Needed: 10,000 pistons a year for a short air cylinder of 20 mm bore, where only 5.7 mm of length is free for the piston.

z = 0 is the front face.
- Rod stem 6.97 across; its full diameter ends at z = 2.3. An O-ring 7 x 1 must seal it.
- Front: a cushion ring with a 10.4 mm foot is clamped on the face. Outside it a rubber ring, 19 across, presses with up to 2 kN from a radius of 7 outward.
- Rear: a nut's hub, 11.8 across and 2.1 long, clamps the piston at z = 3.6; its 19.5 flange follows.
- Between that flange and the piston go a magnet ring (16 x 12 x 2) and a split guide ring (18 inside, 2 wide), neither of them squeezed.
- A two-way seal, 1.8 wide, needs a groove with a 15.5 root.
- 10 bar from either side, 15 bar proof.

Length decides everything here, so guide ring and magnet share the same 2 mm. A skirt, 18 across, carries the ring outside and holds the magnet in a 16.2 pocket. The hub is 0.1 longer than the skirt, so the nut clamps the disc and leaves both rings free.

The disc is 3.6 thick: a front land of 1, the seal groove of 2 and a rear land of 0.6. The front land is a weak place. About 1.45 kN of the bumper's 2 kN lies outside the groove's root, with an arm of 0.9 mm. Per millimetre round the root that is 30 N, and 6 × 30 × 0.9 / 1² = 160 MPa. Aluminium 6061-T6 yields well above that; fatigue needs a test.

The O-ring sits in a recess in the front face, 8.5 across and 1.3 deep, which squeezes it by a quarter. Skirt, groove, bore and pocket are turned in one chucking, so they run true to each other.

The model, in build123d:

```python
"""Piston. z runs from the front face to the end of the skirt."""

from build123d import *

BORE = 20
EDGE = 0.15  # edge break
LEAD = 0.3  # lead-in chamfer
RING_GROOVE_W, RING_GROOVE_DEPTH = 1.3, 0.75  # squeezes the cord by a quarter
STEM_D = 7
PISTON_D = 19.5
FRONT_LAND, REAR_LAND = 1, 0.6
SEAL_GROOVE_D, SEAL_GROOVE_W = 15.5, 2
SKIRT_D, SKIRT_L = 18, 2  # carries the guide ring and houses the magnet
MAGNET_D = 16
MAGNET_PLAY = 0.2
PISTON_DISC_L = FRONT_LAND + SEAL_GROOVE_W + REAR_LAND
PISTON_L = PISTON_DISC_L + SKIRT_L
MAGNET_POCKET_D = MAGNET_D + MAGNET_PLAY
STEM_RECESS_D = STEM_D + 2 * RING_GROOVE_DEPTH


def section(points):
    """A half section (radius, height) to revolve about Z."""
    with BuildSketch(Plane.XZ, mode=Mode.PRIVATE) as sketch:
        with BuildLine():
            Polyline(*points, close=True)
        make_face()
    return sketch.sketch


def band(inner_d, outer_d, start, width):
    """The section of a ring or groove."""
    return section([(inner_d / 2, start), (outer_d / 2, start), (outer_d / 2, start + width), (inner_d / 2, start + width)])


def rims(part, z, *diameters):
    """The round edges of these diameters at height z."""
    level = part.edges().filter_by(GeomType.CIRCLE).filter_by_position(Axis.Z, z - 0.001, z + 0.001)
    return [edge for edge in level if any(abs(2 * edge.radius - d) < 0.001 for d in diameters)]


with BuildPart() as piston:
    revolve(section([(0, 0), (PISTON_D / 2, 0), (PISTON_D / 2, PISTON_DISC_L), (SKIRT_D / 2, PISTON_DISC_L), (SKIRT_D / 2, PISTON_L), (0, PISTON_L)]), Axis.Z)
    revolve(band(SEAL_GROOVE_D, BORE, FRONT_LAND, SEAL_GROOVE_W), Axis.Z, mode=Mode.SUBTRACT)
    Hole(STEM_D / 2)
    Hole(STEM_RECESS_D / 2, RING_GROOVE_W)
    with Locations((0, 0, PISTON_L)):
        Hole(MAGNET_POCKET_D / 2, SKIRT_L)
    chamfer(rims(piston, 0, STEM_RECESS_D), LEAD)
    chamfer(rims(piston, 0, PISTON_D) + rims(piston, PISTON_L, SKIRT_D, MAGNET_POCKET_D), EDGE)

result = piston.part
```
